The front caster of a 2 kg floor robot swivels on this stem. Heights are in mm from the underside of the caster's fork plate.

- Fork: a 3.94 hole from 0 to 7. Fork and stem turn as one.
- Robot's socket: a 4.2 plain bore from 7 to 20, in plastic. The fork's top face, at 7, takes the vertical load.
- Above the socket, space is free to 25, within a radius of 5.
- Below the fork: a roller of 18 diameter, its axle 8 behind the stem and 11 below the plate.
- The caster must stay in when the robot is lifted, yet swivel freely.
- Worst load: 20 N sideways at the roller's axle, on hitting a door strip.
- Wet dust and hair reach it.
- 100,000 pieces a year.

The worst bending is where the stem enters the socket: 20 N × (11 + 7) = 360 N mm. In a 4 mm shank that gives 360 / 6.28 = 57 MPa, which 304 stainless carries without hardening. It also resists damp dust.

The 4.0 shank presses into the fork's 3.94 hole and turns with 0.2 clearance in the socket. A head 6.6 across and 1.3 thick bears under the fork plate and clears the roller.

Above the socket, a groove of 3.2 diameter takes a standard E-clip. The groove runs from 20.2 to 20.85, so the clip, 0.6 thick, leaves 0.25 of end play and the caster turns freely. The tip ends at 22.6 with a chamfer for entry.

A straight shank with one small head suits cold heading, which wastes almost no wire. The groove is rolled afterwards.

The part in CadQuery (millimetres):

```python
"""Caster stem. z = 0 is the floor; the underside of the fork plate lies at z = 20 (Z_FORK)."""

import cadquery as cq

ROLLER_D = 18
Z_SOCKET = 40
STEM_D = 4

Z_FORK = ROLLER_D + 2
STEM_PROFILE = [(0, Z_FORK - 1.3), (3, Z_FORK - 1.3), (3.3, Z_FORK - 1), (3.3, Z_FORK), (STEM_D / 2, Z_FORK), (STEM_D / 2, Z_SOCKET + 2.2), (STEM_D / 2 - 0.4, Z_SOCKET + 2.6), (0, Z_SOCKET + 2.6)]
CLIP_GROOVE = (3.2, Z_SOCKET + 0.2, Z_SOCKET + 0.85)  # for a DIN 6799 3.2 clip

d, z0, z1 = CLIP_GROOVE
stem = cq.Workplane("XZ").polyline(STEM_PROFILE).close().revolve(360, (0, 0), (0, 1))
groove = cq.Workplane("XY", origin=(0, 0, z0)).circle(3).circle(d / 2).extrude(z1 - z0)

result = stem.cut(groove)
```
